The service door of our rebar bender hangs on two hinges, and I need their fixed half. Take the hinge axis as datum, with height zero at the underside of the door's barrel. That barrel is 30 mm long and 16 mm outside, has a 10 mm through bore, and rests on your part. The frame leg beside it is mild steel angle, 45 × 5 mm; its flat outer face lies 8 mm from the axis and runs on above and below.

The door weighs about 7 kg. Its middle is 316 mm from the axis, and the hinges are 430 mm apart. It swings through 110 degrees by hand and must lift off for service, with 22 mm of room above it. The machine stands outdoors in rain and dust. We need 1,200 a year.

The part has to carry the door, guide it and let it go upward, so it is a pin with a shoulder. The lower body is 16 mm across and 30 mm long. At that diameter its side just reaches the leg's face, 8 mm from the axis, and it can be welded there without a bracket.

The door's barrel is 16 mm across too, so it would touch the leg with no gap, scrape off the paint and bind as the door swings. The barrel's designer is therefore asked to turn it to 15 mm outside, on the same axis. That leaves 0.5 mm to the leg, of which the play on the pin can take 0.15 mm and paint some more. The barrel then stands 0.5 mm off the door's edge as well, which its weld bridges. The pin needs no change for this: the smaller barrel still rests on its shoulder.

The barrel rests on the shoulder. Above it the pin is 9.7 mm thick and 18 mm tall, so the door comes free within the 22 mm above it. The 0.3 mm of play leaves room for paint, and a 1 mm chamfer helps the tip to find the bore.

The hanging door pulls sideways with 70 × 316 / 430 = 51 N. Halfway up the pin that gives 51 × 9 / (π × 9.7³ / 32) = 5 MPa at its root. Mild steel S235 is ample and welds readily to the leg. The pin is turned from bar in one piece.

CAD program (build123d, mm):

```python
"""Hinge pin. z = 0 is its foot; the brief's height zero, where the barrel rests, is the shoulder at z = 30."""

from build123d import *

HINGE_D = 16
HINGE_L = 30
HINGE_PIN_D = 10
HINGE_PIN_L = 18


def half_section(points):
    """A section (radius, z) to revolve about Z."""
    with BuildSketch(Plane.XZ) as section:
        with BuildLine():
            Polyline(*points, close=True)
        make_face()
    return section.sketch


def shaft_section(start, steps, lead=1):
    """The section of a stepped shaft, from (diameter, height of its top); each step has a lead-in toward the thinner side."""
    points, low = [(0, 0)], 0
    sizes = [0, *(d for d, _ in steps), 0]
    for k, (d, top) in enumerate(steps):
        r, high = d / 2, top - start
        below, above = (min(lead, (d - other) / 4) for other in (sizes[k], sizes[k + 2]))
        points += [(r - below, low), (r, low + below)] if below > 0 else [(r, low)]
        points += [(r, high - above), (r - above, high)] if above > 0 else [(r, high)]
        low = high
    return half_section([*points, (0, low)])


with BuildPart() as pin:
    revolve(shaft_section(0, [(HINGE_D, HINGE_L), (HINGE_PIN_D - 0.3, HINGE_L + HINGE_PIN_L)]), Axis.Z)

result = pin.part
```
